Each of our gas probes has two thin pins with a temperature sensor in the end. You are designing the pin's outer wall. Heights are from the sensor's centre, which must be level with the pipe's axis; the pins stand 3.5 mm to either side of it.

The holder above takes the pin in a hole 4.1 mm across, from 22 to 28.5 mm, and it is welded there. The sensor sits in a copper spacer from -3.5 to +3.5 mm. The spacer is 2.97 mm across, with a land of 3.01 mm on its lowest 1.5 mm that must be a light press fit. A plug closes the tip, with a spigot 2.95 mm across from -4.5 to -3.5 mm. Four twisted wires, 1.7 mm across, run up the inside.

Heat must pass quickly between sensor and gas. The gas is at 40 bar outside, up to 100 °C. Holder and plug are 316L. With two per probe we need 6,000 a year.

A thin wall passes heat fast, and at this diameter pressure hardly loads it. The sheath starts as 316L tube, 4 mm outside with a 0.6 mm wall, so only the lower end needs turning.

It is 33 mm long: from -4.5 mm, where the plug closes it, to 28.5 mm, where it bottoms in the holder. That stop sets the sensor's height without a gauge.

The lower end is bored to 3 mm for 8.3 mm. This takes the plug's spigot and the 7 mm spacer, with 0.3 mm spare, and grips the spacer's 3.01 mm land. The wall there is 0.5 mm, and 40 bar gives 4 x 2 / 0.5 = 16 MPa of squeeze. Above it the 2.8 mm bore leaves room for the wires.

The part in build123d (millimetres):

```python
"""Pin sheath. Its z starts at the tip, 4.5 mm below the sensor's centre."""

from build123d import *

UP = (Align.CENTER, Align.CENTER, Align.MIN)
STEM_AT = 26
HOLDER_H = 4
SHEATH_SUNK = 6.5
SHEATH_D = 4
SHEATH_BORE = 2.8
SHEATH_SEAT_D = 3
PLUG_H = 1
SPACER_L = 7
TIP_AT, SHEATH_SEAT_L = -SPACER_L / 2 - PLUG_H, PLUG_H + SPACER_L + 0.3
SHEATH_L = STEM_AT - HOLDER_H + SHEATH_SUNK - TIP_AT


def tube(outside, bore, length):
    with BuildPart() as part:
        Cylinder(outside / 2, length, align=UP)
        Hole(bore / 2)
    return part.part


with BuildPart() as sheath:
    add(tube(SHEATH_D, SHEATH_BORE, SHEATH_L))
    Cylinder(SHEATH_SEAT_D / 2, SHEATH_SEAT_L, align=UP, mode=Mode.SUBTRACT)

result = sheath.part
```
